A rotary tiller cuts soil with bolted L-shaped blades. Design the blade whose cutting leg points to the machine's left.

Datum: the rotor's axis and the left face of the blade's holder.
- The holder is 10 mm thick and welded to a rotor tube 60 mm in diameter. Its arm is 42 mm wide, with 11 mm holes at radii of 53 and 81 mm for M10 bolts.
- The cutting circle is 400 mm in diameter.
- The tiller's side plate stands 107 mm left of the outermost holder's face. The next holder's face is 195 mm away, and a blade there tills its own half of that gap.
- The rotor turns at 244 rpm while the machine advances at 1.2 km/h. It turns the way the wheels roll, so the blades move rearward at the bottom of the cut.
- A torque limiter lets 2.2 kN reach one blade's edge.
- Stones, roots and abrasive clay.
- 1,600 a year, changed in the field.

A stone may put all 2.2 kN on one edge. At the outer bolt hole that bends the 36 × 6 mm shank with 2.2 kN × 119 mm = 262 N m, about 210 MPa. At the leg's tip it also twists the shank with 2.2 kN × 92 mm = 202 N m. That is 202 N m / (0.3 × 36 × 6² mm³), about 520 MPa in shear, and counts like 900 MPa in tension. Together with wear, that calls for 42CrMo4 hardened to 48 HRC, which yields only above 1200 MPa. The blank is laser-cut and bent before hardening, and the edge is ground afterwards.

The leg reaches 95 mm sideways, 12 mm short of the side plate. Blades from neighbouring holders stop 5 mm apart, a strip that I leave to break by itself.

The leg is 60 mm wide and tilted 20 degrees, so its heel runs 12 mm inside the cut and does not rub. The edge has a 20 degree bevel and a 1 mm land, because a sharp point would chip on stones. The bend has a 20 mm inside radius to avoid cracks, and the leg is narrower there. Where it widens again, 34 mm from the holder, hardened steel can crack from a sharp inner corner, in quenching or on a stone, and throw the leg off. The corner therefore has an 8 mm radius, the largest that ends before the bend.

The model, in CadQuery:

```python
"""Left blade. The cutting leg lies on z = 0 with its edge toward +y; the shank rises toward the rotor's axis."""

import math
import cadquery as cq


def polar(at, radius, angle):
    return (at[0] + radius * math.cos(math.radians(angle)), at[1] + radius * math.sin(math.radians(angle)))


CLEAR = {3: 3.4, 4: 4.5, 5: 5.5, 6: 6.6, 8: 9, 10: 11, 12: 13.5, 16: 17.5}  # clearance holes
BLADE_R, BLADE_T, BLADE_BEND, BLADE_REACH, BLADE_ROOT, BLADE_BOLTS = 200, 6, 20, 95, 37, (53, 81)  # blades
BLADE_BACK, BLADE_EDGE, BLADE_LAND, BLADE_BEVEL = -30, 30, 1, 20
BLADE_RELIEF, BLADE_LEAN = 20, 10  # of the cutting leg behind its edge, so that the heel runs 12 inside the cut; of the shank on that leg
BLADE_AXIS = polar((BLADE_EDGE, 0), BLADE_R, 90 + BLADE_RELIEF)


def on_shank(r, across=0):
    """A place on a blade's shank, so far from the rotor's axis."""
    return polar(polar(BLADE_AXIS, r, BLADE_LEAN - 90), across, BLADE_LEAN)


heel, bend = BLADE_EDGE - 16, BLADE_BEND + BLADE_T

# bent sheet
blade = (
    cq.Workplane("XZ")
    .moveTo(BLADE_REACH, 0)
    .lineTo(bend, 0)
    .tangentArcPoint((0, bend), relative=False)
    .lineTo(0, BLADE_R)
    .lineTo(BLADE_T, BLADE_R)
    .lineTo(BLADE_T, bend)
    .tangentArcPoint((bend, BLADE_T), relative=False)
    .lineTo(BLADE_REACH, BLADE_T)
    .close()
    .extrude(60, both=True)
)

# outline of the blade seen along x
shoulder, root = on_shank(100, 18), [on_shank(BLADE_ROOT, 18), on_shank(BLADE_ROOT, -18)]
flank = (
    cq.Workplane("YZ")
    .polyline([(BLADE_BACK, -1), (heel, -1), (heel, bend + 6), shoulder, *root, (BLADE_BACK, bend + 6)])
    .close()
    .extrude(BLADE_REACH)
)
for corner, radius in [(shoulder, 30), (root[0], 8), (root[1], 8)]:
    flank = flank.edges(cq.selectors.NearestToPointSelector((BLADE_REACH / 2, *corner))).fillet(radius)
blade = blade.intersect(flank)

# a radius of 8 in the corner where the leg widens; it ends where the bend begins
widening = (
    cq.Workplane("XY")
    .moveTo(bend, heel - 8)
    .lineTo(BLADE_REACH, heel - 8)
    .lineTo(BLADE_REACH, BLADE_EDGE)
    .lineTo(bend + 8, BLADE_EDGE)
    .lineTo(bend + 8, heel + 8)
    .threePointArc(polar((bend, heel + 8), 8, -45), (bend, heel))
    .close()
    .extrude(BLADE_T)
)
blade = blade.union(widening)

# bevel of the cutting edge
bevel = (
    cq.Workplane("YZ")
    .workplane(offset=bend)
    .polyline([(BLADE_EDGE, BLADE_LAND), (BLADE_EDGE, 20), polar((BLADE_EDGE, BLADE_LAND), 20, 180 - BLADE_BEVEL)])
    .close()
    .extrude(BLADE_REACH)
)
blade = blade.cut(bevel)

# bolt holes
bolts = cq.Workplane("YZ").pushPoints([on_shank(r) for r in BLADE_BOLTS]).circle(CLEAR[10] / 2).extrude(BLADE_REACH, both=True)
result = blade.cut(bolts)
```
